Each downstroke of a strap tensioner's lever must turn a ratchet gear, and this part passes the push on. It swings on a 6.37 mm pin, 29 mm from the gear's centre, in a slot 14 mm wide, beside a small spring coil of 10.2 mm bore and 3.9 mm length that shares the pin. The gear has 18 saw teeth with radial faces between radii of 14 and 17 mm and a 1 mm radius in the gullets; the driven face lies 45 degrees round from the line between the gear's centre and the pin. The load is up to 3.8 kN, and a thumb must be able to lift the part out of the teeth from a point about 45 mm from the gear's centre. 4,000 a year, oiled, in dust.

At 45 degrees the tooth's push passes 4.2 mm from the pin, on the side that draws the nose into the gear, so the spring only has to start the engagement. The nose fills the gullet, with a 1.05 mm corner that clears the gear's 1 mm radius. About 1.4 mm of radial face is engaged, so at 9.5 mm width the pressure is 3,800/(9.5 x 1.4) = 286 MPa.

I use 42CrMo4, investment cast to shape, reamed and hardened to 50 HRC. The eye has a 6 mm radius round a 6.5 mm bore. A hub 9.5 mm across stands out 4 mm on one side. It carries the spring coil and brings the total to 13.5 mm, which keeps the pawl in its place in the slot.

A tail 5.5 mm thick with a rounded end reaches about 27 mm from the pin, so that the thumb works with a good lever.

The part in CadQuery (millimetres):

```python
"""Handle pawl."""

from math import acos, atan2, cos, degrees, radians, sin, sqrt
import cadquery as cq

GAP = 0.25                                # side play between pieces that pass each other
EDGE = 0.8                                # radius of cast edges
PAWL_BORE = 6.5
PLAY = 0.05                               # the nose's corner radius exceeds the gullet's by this
SLOT_Y = (30.5, 44.5)
GEAR_R, GEAR_TEETH, GEAR_DEPTH, GEAR_LAND, GULLET_R = 17, 18, 3, 0.8, 1
TOOTH = 360 / GEAR_TEETH
GEAR_W = SLOT_Y[1] - SLOT_Y[0] - 2 * GAP
DRIVE_ARM, DRIVE_ANGLE, DRIVE_LEAD, DRIVE_W = 29, 40, 45, 9.5
PAWL_R, PAWL_FACE, PAWL_CHIN = 6, 6, 7
PAWL_HUB_D = 9.5                          # the hub carries the spring coil, and keeps the pawl in its place along the pin
DRIVE_HUB = GEAR_W - DRIVE_W
TAIL_T, TAIL_LEAN, TAIL_TIP, TAIL_L = 5.5, 32, (11.5, 44), 22


def polar(r, angle):
    return cq.Vector(r * cos(radians(angle)), r * sin(radians(angle)), 0)


def turn(p, angle):
    return polar(p.Length, degrees(atan2(p.y, p.x)) + angle)


def tangent(p, way):
    """The point where a line from p touches the eye."""
    return turn(p, way * degrees(acos(PAWL_R / p.Length))).normalized() * PAWL_R


def between(a, b):
    """The middle of the eye's arc from a to b."""
    return (a + b).normalized() * PAWL_R


DRIVE_PIN = polar(DRIVE_ARM, DRIVE_ANGLE)
ROOT, CREST = cq.Vector(GEAR_R - GEAR_DEPTH, 0, 0), polar(GEAR_R, TOOTH - degrees(GEAR_LAND / GEAR_R))     # ends of a tooth's back


def make_pawl():
    """The eye is at the origin and the gear's centre at (-DRIVE_ARM, 0); the nose fills the gap at a face DRIVE_LEAD degrees further round. The hub ends at z = -DRIVE_HUB."""
    tip, head, chin = (
        turn(p, -DRIVE_LEAD) - cq.Vector(DRIVE_ARM, 0, 0)
        for p in (ROOT, ROOT + cq.Vector(PAWL_FACE, 0, 0), ROOT + (CREST - ROOT).normalized() * PAWL_CHIN)
    )

    # tail
    top = turn(cq.Vector(*TAIL_TIP, 0) - DRIVE_PIN, -DRIVE_ANGLE)
    down = polar(1, TAIL_LEAN - 90 - DRIVE_ANGLE)
    side = turn(down, 90)
    across = side * (TAIL_T / 2)
    outer, inner = top + across, top - across
    knee = outer + down * TAIL_L
    offset = inner.dot(side)
    joint = side * offset - down * sqrt(PAWL_R**2 - offset**2)      # where the tail's inner side meets the eye

    head_end, knee_end, chin_end = tangent(head, 1), tangent(knee, -1), tangent(chin, -1)
    pawl = (
        cq.Workplane("XY")
        .moveTo(head_end.x, head_end.y)
        .threePointArc(between(head_end, knee_end), knee_end)
        .lineTo(knee.x, knee.y)
        .lineTo(outer.x, outer.y)
        .lineTo(inner.x, inner.y)
        .lineTo(joint.x, joint.y)
        .threePointArc(between(joint, chin_end), chin_end)
        .lineTo(chin.x, chin.y)
        .lineTo(tip.x, tip.y)
        .lineTo(head.x, head.y)
        .close()
        .extrude(DRIVE_W)
    )
    corners = [
        (tip, GULLET_R + PLAY), (head, EDGE), (chin, 4),
        (outer, 1.8), (inner, 1.8), (knee, 1.8), (joint, 1.8),
    ]
    for p, radius in corners:
        pawl = pawl.edges(cq.selectors.NearestToPointSelector((p.x, p.y, DRIVE_W / 2))).fillet(radius)

    # hub
    pawl = pawl.union(cq.Workplane("XY").circle(PAWL_HUB_D / 2).extrude(-DRIVE_HUB))
    pawl = pawl.edges(cq.selectors.NearestToPointSelector((0, 0, 0))).fillet(0.5)

    return pawl.faces(">Z").workplane(origin=(0, 0, 0)).hole(PAWL_BORE)


result = make_pawl()
```
